To lock a walking aid's leg length, a clamp has to grip a smooth 6 mm steel rod by hand force and let go again when slackened. Measured up from the bottom of the seat, the surrounding sleeve has a cone that opens from 8.6 mm to 10.6 mm at 4 mm. A collar with a 1 mm pitch comes down over it; its flat shoulder is at 9 mm when snug, in a bore 12.4 mm wide at its narrowest. A hand turn of 0.4 N·m pushes the clamp with about 200 N. The grip must hold 50 N along the rod, and half a turn back must free it. A guide on the rod also stops against its underside. Rain and sweat reach it; 40,000 a year.

The cone rises 1 mm in 4, about 14° to the axis. With friction of 0.15, 200 N of push gives roughly 500 N of squeeze and 75 N of hold, to be tested against the 50 N asked. A slimmer cone would squeeze harder but could wedge; this one lets go.

I mould it in acetal, which springs back and doesn't scratch the rod. Two crossed slits, 1 mm wide, make four fingers. They stop 2 mm below the top, where a closed ring holds the fingers together and takes the collar's push at 9 mm.

The bore is 5.96 mm over the lowest 3 mm only, so the fingers grip where the cone squeezes them. Above that it opens at 3°, and the ring stays clear of the rod. The same taper lets the mould's pin draw out.

CAD program (CadQuery, mm):

```python
"""Collet."""

import math
import cadquery as cq

DRAFT = 1
SHUT_OFF = 3
ROD_D = 6
SLEEVE_BORE = 8.6
CONE_D, CONE_L, COLLET_L, COLLET_SLIT, COLLET_LAND, COLLET_GRIP = 10.6, 4, 9, 1, 3, 0.04  # the cone is steep enough to let go

top, bore = CONE_D / 2, (ROD_D - COLLET_GRIP) / 2

# The bore above the fingers' land opens out, so that the ring at the top stays clear of the rod.
bore_top = bore + (COLLET_L - COLLET_LAND) * math.tan(math.radians(SHUT_OFF))
body = (
    cq.Workplane("XZ")
    .polyline([
        (bore, 0),
        (SLEEVE_BORE / 2, 0),
        (top, CONE_L),
        (top, COLLET_L),
        (bore_top, COLLET_L),
        (bore, COLLET_LAND),
    ])
    .close()
    .revolve(360, (0, 0, 0), (0, 1, 0))
)

# the slits widen downwards by the draft
slit_top = COLLET_SLIT / 2
slit_bottom = slit_top + COLLET_L * math.tan(math.radians(DRAFT))
slit = (
    cq.Workplane("XZ")
    .polyline([
        (-slit_bottom, -2),
        (slit_bottom, -2),
        (slit_top, COLLET_L - 2),
        (-slit_top, COLLET_L - 2),
    ])
    .close()
    .extrude(CONE_D / 2 + 1, both=True)
)

result = body.cut(slit).cut(slit.rotate((0, 0, 0), (0, 0, 1), 90))
```
